Driven by an 11-tooth steel pinion at 9 mm centres (module 0.3, 20°, profile shift +0.35), this 49-tooth wheel passes up to 0.30 N·m to a coaxial steel pinion in a servo's gear train. Heights start at its lower tooth face, and the driving teeth cover −0.4 to 1.8. The coaxial pinion has 10 teeth of module 0.4, shift +0.4, shortened to Ø4.5 where the wheel holds it, and begins at height 3.65. Below it, on the same axis, stands a fixed post, Ø7.2 up to 1.6 and Ø5.4 up to 3.5, which the wheel must not touch. A Ø6.4 gear turns 9 mm away above height 1.9, and another passes overhead at 6.7. The wheel turns at about 840 rpm in grease, and low mass is wanted. Production is 20,000 a year.

The fixed post makes this wheel a bell: a toothed rim at the bottom, a wall round the post, and a roof that grips the pinion.

The tooth force is 0.30 N·m / 7.35 mm = 41 N. I estimate 330 MPa at the root, and 7075 yields at about 500, so aluminium serves at a third of steel's mass. A 25 µm hard-anodised coat protects the flanks, and the teeth are thinned by a further 0.03 mm to make room for it. The flank pressure depends on that coat, so wear is to be tested.

The rim is 1.5 mm wide, within the driving teeth. The bell is Ø10 outside and Ø8 inside, which clears the post by 0.4 mm and the neighbouring gear by 0.8. Its roof is 2.4 mm thick and ends at 6.25, under the gear overhead. A broached toothed hole grips the pinion's shortened teeth with 0.03 mm of interference, so the torque goes through teeth and not through friction alone. The body is turned in one chucking, then broached and hobbed. The hole is plugged while the wheel is anodised: the coat grows by half its thickness on each face, and would raise the interference to about 0.055 mm.

The part in build123d (millimetres):

```python
"""Wheel B."""

import math
from build123d import *

LEAD_IN = 0.3
SECOND = dict(module=0.3, pinion=11, wheel=49, shifts=(0.35, -0.35), backlash=0.02, coat=0.03)  # the driving pinion and this wheel
THIRD = dict(module=0.4, pinion=10, wheel=34, shifts=(0.4, 0.14), backlash=0.012, coat=0)  # the coaxial pinion and the gear overhead


def pinion(mesh):
    return dict(module=mesh["module"], teeth=mesh["pinion"], shift=mesh["shifts"][0], backlash=mesh["backlash"], pressure_angle=20)


def wheel(mesh):
    return dict(module=mesh["module"], teeth=mesh["wheel"], shift=mesh["shifts"][1], backlash=mesh["backlash"] + mesh["coat"], pressure_angle=20)


def tip_d(gear):
    return gear["module"] * (gear["teeth"] + 2 + 2 * gear["shift"])


def root_d(gear):
    return gear["module"] * (gear["teeth"] - 2.5 + 2 * gear["shift"])


GRIP = 0.03
WHEEL_B_T = 1.5
SEAT_B_D = 4.5
PILOT_B_D = 3.8
BELL_D, BELL_BORE_D, BELL_H, BELL_DEPTH = 10, 8, 6.25, 3.85
ROOT_ROUND = 0.4


def section(points, x=0.0):
    """Half a section, as (radius, z), to revolve about an upright axis at x."""
    with BuildSketch(Plane.XZ) as sketch:
        with BuildLine():
            Polyline([(x + r, z) for r, z in points], close=True)
        make_face()
    return sketch.sketch


def polar(r, angle):
    return r * math.cos(angle), r * math.sin(angle)


def half_tooth(gear, r):
    """Half the angle that an involute tooth fills at radius r."""
    pressure, pitch_r = math.radians(gear["pressure_angle"]), gear["module"] * gear["teeth"] / 2
    thick = gear["module"] * (math.pi / 2 + 2 * gear["shift"] * math.tan(pressure)) - gear["backlash"]
    roll = math.acos(min(pitch_r * math.cos(pressure) / r, 1))
    return thick / (2 * pitch_r) + math.tan(pressure) - pressure - math.tan(roll) + roll


def tooth_gaps(gear):
    """All gaps of a spur gear that has a tooth on +x."""
    root, tip, half = root_d(gear) / 2, tip_d(gear) / 2 + 0.02, math.pi / gear["teeth"]
    start = root + ROOT_ROUND * gear["module"]
    radii = [start + (tip - start) * k / 6 for k in range(7)]
    flanks = [[polar(r, side * (half - half_tooth(gear, r))) for r in radii] for side in (-1, 1)]
    with BuildSketch() as gap:
        with BuildLine():
            for flank in flanks:
                Spline(flank)
            for end, r in ((0, root), (-1, tip)):
                ThreePointArc(flanks[0][end], (r, 0), flanks[1][end])
        make_face()
    with BuildSketch() as gaps:
        with PolarLocations(0, gear["teeth"], math.degrees(half)):
            add(gap.sketch)
    return gaps.sketch


def toothed_hole(gear, pilot_d, seat_d, grip):
    """Corners of the broached hole that grips a pinion's shortened teeth."""
    radii = [pilot_d / 2, (pilot_d + seat_d) / 4, (seat_d - grip) / 2]
    flank = [(r, half_tooth(gear, r) - grip / 2 / r) for r in radii]
    tooth = [(r, -a) for r, a in flank] + flank[::-1] + [(pilot_d / 2, math.pi / gear["teeth"])]
    return [polar(r, a + k * math.tau / gear["teeth"]) for k in range(gear["teeth"]) for r, a in tooth]


def build_wheel(gear, face, outline, hole):
    with BuildPart() as part:
        revolve(section(outline), axis=Axis.Z)
        extrude(tooth_gaps(gear), amount=face, mode=Mode.SUBTRACT)
        with BuildSketch():
            Polygon(*hole, align=None)
        extrude(amount=max(z for _, z in outline), mode=Mode.SUBTRACT)
    return part.part


HOLE_B = toothed_hole(pinion(THIRD), PILOT_B_D, SEAT_B_D, GRIP)

tip, bell, bore = tip_d(wheel(SECOND)) / 2, BELL_D / 2, BELL_BORE_D / 2
outline = [(1, BELL_DEPTH), (bore, BELL_DEPTH), (bore, 0), (tip, 0), (tip, WHEEL_B_T), (bell, WHEEL_B_T), (bell, BELL_H - LEAD_IN), (bell - LEAD_IN, BELL_H), (1, BELL_H)]

result = build_wheel(wheel(SECOND), WHEEL_B_T, outline, HOLE_B)
```
